This is the upper half of a small drone's folding arm, which carries a motor at one end and turns on a hinge at the other. From the hinge axis, with s outward, t toward the folding side and heights from the ground: a 6.0 mm post with a flared root hangs from a cheek at 37.25 that reaches 9.1 mm out with a round end and about 9.3 mm to each side, the arm folds by 118° at the drone's front and 135° at its rear, and the open stop stands at s = -4, beyond t = -5.6. The motor's axis is at s = 53.5; its 16 mm base sits at 33.2 with four M1.6 threads on a 9 mm circle and a 3.6 mm lead notch facing the hinge, its shaft ends 0.3 mm below the base, and its 18.3 mm bell turns above 36.2. A 4.4 mm square sprung plunger slides upright at s = 6.5, and the lower arm half joins at 32.0. That half brings a 13 x 5.6 mm lamp board, centred at s = 25 with its top at 33.7, which must be held down, and a 4 mm foam pad at s = 14, t = -4.5 with five wires on it, up to 36.0 when free, which must be clamped from above, with the pad squeezed by about a quarter. Thrust is 1.3 N; a landing pushes the lower half's leg up with 7.5 N at s = 54.9; a 26 N knock at the motor puts 220 N on the stop. Yearly need: 200,000.

Two places set the shape: the motor's seat and the heel that meets the stop. The rest is a light ABS moulding with 1.1 mm walls, open below for wires.

The pod has a 1.2 mm floor with four screw holes. A 16.1 mm step centres the motor's base, a low key in its lead notch sets its angle, and the cup above is 18.9 mm wide, so the bell turns with 0.3 mm all round.

At the hinge a 6.22 mm bore runs on the post, with a lead-in at the top that clears the post's flared root. The 220 N enters at the heel and must reach this bore, so the flank there is thickened and ribs join it to the bore's wall. Beside it a guide with 0.1 mm of play on each side holds the plunger.

The top lies at 37.1, just under the cheek. Farther out a ridge rises to 39.5; it starts on a slant to clear the cheek. Three bosses take screws from the lower half.

The part in CadQuery (millimetres):

```python
"""Arm top A."""

import math
import cadquery as cq

WALL = 1.2  # the pod's floor, and the rib over the wires
THIN = 1.1  # the arm's walls
RIB = 1.0
DRAFT = math.tan(math.radians(1))
FINE_DRAFT = math.tan(math.radians(0.6))  # bosses, ribs and bores
SMALL, LARGE = 1.4, 1.7  # the two sizes of tapping screw
SCREWS = {SMALL: (1.1, 1.5, 3.1, 3.2), LARGE: (1.35, 1.9, 3.7, 3.7)}  # pilot, clearance, well for the head, boss
TIP_ROOM = 0.7  # under a screw's tip
LEAD = 0.3  # the least lead-in of a pin or a hole
POST_D = 6
POST_ROOT = 0.45
PIVOT_PLAY = 0.22
HEEL = -4
STOP_T = -5.6
ARM, ARM_HALF, ARM_TIP_HALF, ROOT_R = 53.5, 7.25, 6.7, 6.3
ARM_LOW, ARM_SPLIT, ARM_TOP = 29.6, 32, 37.1
GABLE_T, GABLE_TOP, GABLE_FROM = -2.3, 39.5, (7, 21.5)  # the ridge begins on a slant, to clear the cheek
BEAM = [(HEEL, -ARM_HALF), (12, -ARM_HALF), (ARM, -ARM_TIP_HALF), (ARM, ARM_TIP_HALF), (10, ARM_HALF), (-0.5, 6), (HEEL, 0)]
BEAM_SCREW, BEAM_RIBS = 13, (0, 3.4)
ARM_SCREWS = [((BEAM_SCREW, 0), 30.9), ((ARM, -6.7), 28.7), ((ARM, 6.7), 28.7)]  # place and seat; two hold the leg to the pod
POD_R = 10.6
POD_TOP = 40.3
CUP_R = 9.45
POD_BLEND = 0.6
DETENT_R = 6.5
DETENT_SIDE = 4.4
DETENT_PLAY = 0.2
DETENT_GUIDE = 32.5
LAMP_S = 25
LAMP_BOARD = (13, 5.6, 0.8)
LAMP_Z = 32.9
LAMP_PEGS = 9.6
WIRE_D = 0.8
LAMP_WIRE_D = 0.5
CLAMP_PAD = (4, 3, 4)
WIRE_Z = ARM_LOW + THIN + 0.75 * CLAMP_PAD[2] + WIRE_D / 2
MOTOR_Z = ARM_SPLIT + WALL
BASE_D = 16
MOTOR_PCD = 9
MOTOR_SCREW = 1.6
MOTOR_SEAT, LEAD_NOTCH, MOTOR_KEY = 1.4, 3.6, (2, 0.5)  # a step in the cup centres the base, and a key in the leads' notch clocks it


def oblong(x0, x1, y0, y1):
    return [(x0, y0), (x1, y0), (x1, y1), (x0, y1)]


def mitred(points, inset):
    """The corners of a counterclockwise outline, moved inward."""
    spots = [cq.Vector(x, y, 0) for x, y in points]
    ways = [(b - a).normalized() for a, b in zip(spots, spots[1:] + spots[:1])]
    inward = [cq.Vector(-w.y, w.x, 0) for w in ways]
    corners = []
    for k, spot in enumerate(spots):
        a, b = inward[k - 1], inward[k]
        tip = spot + (a + b) * (inset / (1 + a.dot(b)))
        corners.append((tip.x, tip.y))
    return corners


def drafted(points, wide, narrow, inset=0.0, draft=DRAFT):
    """An outline that has its size at height wide, and draws in toward height narrow."""
    levels = [(wide, inset), (narrow, inset + abs(narrow - wide) * draft)]
    first, last = [[cq.Vector(x, y, z) for x, y in mitred(points, d)] for z, d in levels]
    rings = [first, last] + [[first[k - 1], first[k], last[k], last[k - 1]] for k in range(len(points))]
    faces = [cq.Face.makeFromWires(cq.Wire.makePolygon(ring, close=True)) for ring in rings]
    return cq.Workplane(obj=cq.Solid.makeSolid(cq.Shell.makeShell(faces)))


def straight(points, z0, z1, inset=0.0):
    return cq.Workplane("XY", origin=(0, 0, z0)).polyline(mitred(points, inset)).close().extrude(z1 - z0)


def peg(at, d, tip, root, draft=FINE_DRAFT):
    """A round boss, or the core pin of a hole: d across at its tip, and growing toward its root."""
    length = abs(root - tip)
    way = cq.Vector(0, 0, math.copysign(1, root - tip))
    return cq.Workplane(obj=cq.Solid.makeCone(d / 2, d / 2 + length * draft, length, cq.Vector(*at, tip), way))


def funnel(at, d, mouth, inward, size=LEAD):
    """The lead-in of a hole d across, which goes up (1) or down (-1) from its mouth."""
    return peg(at, d - 0.2, mouth + inward * (size + 0.1), mouth - inward * 0.05, 1)


def pilot(at, size, seat, length, mouth):
    """The hole for a tapping screw that bears at height seat and enters at mouth, from below."""
    return peg(at, SCREWS[size][0] - 0.05, seat + length + TIP_ROOM, mouth - 0.1)


def gable(wall):
    section = [(-ARM_HALF - 2, ARM_TOP - 1 - wall), (ARM_HALF + 4, ARM_TOP - 1 - wall), (GABLE_T, GABLE_TOP - wall * 1.08)]
    run, across = GABLE_FROM[1] - GABLE_FROM[0], 2 * ARM_HALF
    slant = math.hypot(run, across)
    ramp = cq.Plane(
        origin=(GABLE_FROM[0] + wall, -ARM_HALF, ARM_TOP - wall),
        xDir=(run, across, 0),
        normal=(-across / slant, run / slant, 1),
    )
    roof = cq.Workplane("YZ").polyline(section).close().extrude(ARM)
    return roof.cut(cq.Workplane(ramp).rect(200, 200).extrude(100))


def arm_top_body(wall):
    """The upper half of an arm without its pod; with wall, the room inside."""
    low = ARM_SPLIT - wall
    return (
        drafted(BEAM, low, ARM_TOP - wall, wall)
        .union(gable(wall).intersect(drafted(BEAM, low, 42, wall)))
        .union(peg((0, 0), 2 * (ROOT_R - wall - 0.1), ARM_TOP - wall, low, DRAFT))
    )


def pod_ring():
    return peg((ARM, 0), 2 * POD_R - 0.18, POD_TOP, ARM_SPLIT).faces(">Z").edges().chamfer(0.3)


def pod_blend():
    """The collar where the beam runs into the pod."""
    shoulder = POD_TOP - 0.4 - POD_BLEND
    collar = peg((ARM, 0), 2 * POD_R - 0.2, POD_TOP - 0.4, shoulder, 1).union(
        peg((ARM, 0), 2 * (POD_R + POD_BLEND) - 0.2, shoulder, ARM_SPLIT)
    )
    return (
        collar.intersect(gable(-POD_BLEND * 0.6).union(straight(BEAM, ARM_SPLIT - 1, ARM_TOP - 0.5, -2)))
        .intersect(drafted(BEAM, ARM_SPLIT, 42, -POD_BLEND / 2))
        .cut(cq.Workplane("XY", origin=(ARM, 0, 30)).circle((POD_R + CUP_R) / 2).extrude(15))
        .cut(arm_top_body(THIN / 2))
    )


def wire_window():
    return drafted(oblong(ARM - POD_R - 1, ARM - BASE_D / 2 + 0.7, -2.2, 2.2), ARM_SPLIT - 1, MOTOR_Z + 2.3, 0, 3 * DRAFT)


def detent_plan(play):
    side = DETENT_SIDE + 2 * play
    return cq.Sketch().rect(side, side).vertices().fillet(1 + play)


def detent_pocket():
    """The plunger's guide, with a lead-in from below."""
    play = DETENT_PLAY / 2
    low, neck, high = DETENT_GUIDE - 0.05, DETENT_GUIDE + LEAD, ARM_TOP + 0.5
    lead_in = (
        cq.Workplane("XY", origin=(DETENT_R, 0, low))
        .placeSketch(detent_plan(play + LEAD))
        .extrude(neck - low, taper=math.degrees(math.atan((LEAD - 0.04) / (neck - low))))
    )
    guide = (
        cq.Workplane("XY", origin=(DETENT_R, 0, neck))
        .placeSketch(detent_plan(play + 0.04))
        .extrude(high - neck, taper=math.degrees(math.atan(0.05 / (high - neck))))
    )
    return lead_in.union(guide)


board_top = LAMP_Z + LAMP_BOARD[2]
inside = peg((0, 0), POST_D + PIVOT_PLAY + 2 * RIB, ARM_SPLIT + 0.5, 42)
for t in BEAM_RIBS:
    inside = inside.union(drafted(oblong(2, LAMP_S - LAMP_BOARD[0] / 2 - 0.5, t - RIB / 2, t + RIB / 2), 42, ARM_SPLIT + 0.7, -0.08, FINE_DRAFT))
inside = inside.union(
    cq.Workplane(cq.Plane(origin=(DETENT_R, 0, 42), xDir=(1, 0, 0), normal=(0, 0, -1)))
    .placeSketch(detent_plan(DETENT_PLAY / 2 + RIB))
    .extrude(42 - DETENT_GUIDE, taper=0.6)
)
# they carry the heel's load to the bore
for plan in (oblong(HEEL, 5, -ARM_HALF, STOP_T + 0.3), oblong(-0.8, 0.8, -ARM_HALF, -POST_D / 2), oblong(2, 5, -3.1, 3.1)):
    inside = inside.union(drafted(plan, 42, ARM_SPLIT + 1, -0.08, FINE_DRAFT))
# a thicker flank for a landing's load
flank = [(HEEL, -ARM_HALF), (BEAM_SCREW + 1, -ARM_HALF), (BEAM_SCREW - 2.5, STOP_T - 0.25), (HEEL, STOP_T - 0.25)]
inside = inside.union(drafted(flank, 42, ARM_SPLIT, -0.08, FINE_DRAFT))
for s in (-LAMP_PEGS / 2, LAMP_PEGS / 2):
    inside = inside.union(drafted(oblong(LAMP_S + s - 0.55, LAMP_S + s + 0.55, 0.9, 2.7), 42, board_top, -0.05, FINE_DRAFT))
inside = inside.union(
    straight(oblong(BEAM_SCREW - WALL / 2, BEAM_SCREW + WALL / 2, -ARM_HALF, 0), WIRE_Z + 0.7 + LAMP_WIRE_D / 2, 42)
).intersect(arm_top_body(THIN / 2).union(straight(oblong(-3, 42, -3.2, 3.2), 30, ARM_SPLIT)))

arm = arm_top_body(0).cut(arm_top_body(THIN)).union(inside).union(pod_ring()).union(pod_blend())
for at, seat in ARM_SCREWS:
    arm = arm.union(peg(at, SCREWS[SMALL][3], seat + RIB, ARM_TOP - THIN / 2))

# the motor's cup
arm = (
    arm.cut(peg((ARM, 0), 2 * CUP_R, MOTOR_Z + MOTOR_SEAT, POD_TOP + 1))
    .cut(peg((ARM, 0), BASE_D + 0.1, MOTOR_Z, POD_TOP))
    .cut(funnel((ARM, 0), BASE_D + 0.1, MOTOR_Z + MOTOR_SEAT, -1, 0.5))
    .union(
        straight(
            oblong(ARM - BASE_D / 2 + 0.2, ARM - BASE_D / 2 + MOTOR_KEY[0], -LEAD_NOTCH / 2, LEAD_NOTCH / 2),
            MOTOR_Z - 0.5,
            MOTOR_Z + MOTOR_KEY[1],
            0.08,
        )
    )
    .cut(wire_window())
)
pod_floor = cq.Workplane("XY", origin=(ARM, 0, ARM_SPLIT - 1))
floor_cut = MOTOR_Z + 1 - (ARM_SPLIT - 1)
arm = arm.cut(pod_floor.polarArray(MOTOR_PCD / 2, 45, 360, 4).circle((MOTOR_SCREW + 0.2) / 2).extrude(floor_cut))
arm = arm.cut(pod_floor.circle(4.4 / 2).extrude(floor_cut))

# the pivot's bore, the detent and the screws
arm = (
    arm.cut(peg((0, 0), POST_D + PIVOT_PLAY, ARM_SPLIT, ARM_TOP + 1))
    .cut(funnel((0, 0), POST_D + PIVOT_PLAY + 0.1, ARM_TOP, -1, POST_ROOT))
    .cut(detent_pocket())
)
for at, seat in ARM_SCREWS:
    arm = arm.cut(pilot(at, SMALL, seat, 4, seat + RIB))

result = arm
```
